Piston rod for a small air slide. Datum: the front face of a 2 mm clamping web that lies on the piston; distances run forward from it.

- Behind the datum: a 5.1 mm hole through the web, then an M5 thread 8.2 mm deep in the piston.
- A rubber stop ring, 12 x 7.1 x 8 mm, rests on the web and must stay captive.
- The rod runs in an 8 mm bore and a U-cup for 8 mm rods. With the slide in, the seal's outer end is at 40.6 mm, and up to 1.2 mm further as the end stop gives.
- At 47 mm it meets a collar with a recess 6.5 mm wide and 0.6 mm deep. An M4 screw reaches 8.5 mm into the rod.
- Load: 140 N push, 220 N pull at the stop.
- It must be possible to hold the rod while that screw is tightened.
- 6,000 a year.

A ground finish for the seal and a clean thread at each end point to turned bar, here free-cutting 303 stainless, centreless ground to 7.94 mm and polished.

The piston end is an M5 stud 9 mm long. Its relief, 3.8 mm in diameter, is the weakest section: 220 N / 11.3 mm² = 19 MPa. Next comes a 7 mm neck, 8.1 mm long. The rubber ring sits on it with 0.1 mm to spare, trapped by the step up to full diameter.

At the front a 6.4 mm pilot enters the collar's recess and centres it, and an M4 hole, threaded 9.5 mm deep, takes the screw. Two flats, 7 mm across, start at 42.8 mm. The seal reaches 41.8 mm at most, so in service it never runs onto them; at assembly a fitting sleeve takes it past. A 30 degree taper at the front end leads the seal on.

CAD program (CadQuery, mm):

```python
"""Rod."""

import math
import cadquery as cq

PITCH = {2: 0.4, 4: 0.7, 5: 0.8, 6: 1.0}  # ISO metric coarse
RUN_OUT = 1.5  # pitches of plain hole under a blind thread
DRILL_POINT = 140
EDGE = 0.2
RAMP = math.tan(math.radians(30))  # slope of the lead-ins that seals pass
TABLE_L = 77
TABLE_HOME = 3  # its rear face when the slide is in
ROD_D, ROD_FLATS, ROD_FLAT_L = 8, 7, 4.2
COLLAR_T = 3
ROD_PLAY = 0.06  # the rod cover's hard coat takes 0.025 of it
BUMPER_T = 8
NECK_D, NECK_L = 7, BUMPER_T + 0.1  # traps the rod bumper
ROD_PILOT_D, ROD_PILOT_PLAY = 6.5, 0.1
STUD_D, STUD_L, STUD_RELIEF_D, STUD_RELIEF_L = 5, 9, 3.8, 1.8
ROD_THREAD = 9.5
PISTON_HOME = 16
PISTON_L = 12
HOLDER_WEB = 2
COLLAR_RECESS = 0.6
PLATE_HOME = TABLE_HOME + TABLE_L
SHOULDER_HOME = PISTON_HOME + PISTON_L + HOLDER_WEB
ROD_L = PLATE_HOME - COLLAR_T + COLLAR_RECESS - SHOULDER_HOME
SIDES = (-1, 1)


def turned(outline):
    """The solid that an outline of (diameter, z) corners sweeps about Z."""
    return (
        cq.Workplane("XZ")
        .polyline([(d / 2, z) for d, z in outline])
        .close()
        .revolve(360, (0, 0, 0), (0, 1, 0))
    )


def point_of(d):
    """Length of a drill's point."""
    return d / 2 / math.tan(math.radians(DRILL_POINT / 2))


def drill_depth(d, depth):
    """Full-diameter depth of the hole for a blind thread."""
    return depth + RUN_OUT * PITCH[d]


def tapped(d, depth):
    """A tapped hole down from Z = 0: lead-in, thread, and the tap drill's run-out."""
    core, to, lead = d - PITCH[d], drill_depth(d, depth), PITCH[d] / 4
    return turned([(0, 0), (d + 2 * lead, 0), (d, -lead), (d, -depth), (core, -depth), (core, -to), (0, -to - point_of(core))])


d, pilot, lead, collar = ROD_D - ROD_PLAY, ROD_PILOT_D - ROD_PILOT_PLAY, PITCH[STUD_D] * 0.75, ROD_L - COLLAR_RECESS
rod = turned([
    (0, -STUD_L), (STUD_D - 2 * lead, -STUD_L), (STUD_D, lead - STUD_L),
    (STUD_D, -STUD_RELIEF_L), (STUD_RELIEF_D, -STUD_RELIEF_L), (STUD_RELIEF_D, 0),  # the stud's thread relief
    (NECK_D - 2 * EDGE, 0), (NECK_D, EDGE), (NECK_D, NECK_L), (d - 2 * EDGE, NECK_L), (d, NECK_L + EDGE),
    (d, collar - (d - pilot) / 2 / RAMP), (pilot, collar), (pilot, ROD_L), (0, ROD_L),
])
rod = rod.cut(tapped(4, ROD_THREAD).translate((0, 0, ROD_L)))
flats = (
    cq.Workplane("XY")
    .workplane(offset=collar - ROD_FLAT_L)
    .pushPoints([(0, s * (ROD_FLATS + ROD_D) / 2) for s in SIDES])
    .rect(ROD_D, ROD_D)
    .extrude(ROD_D)
)

result = rod.cut(flats)
```
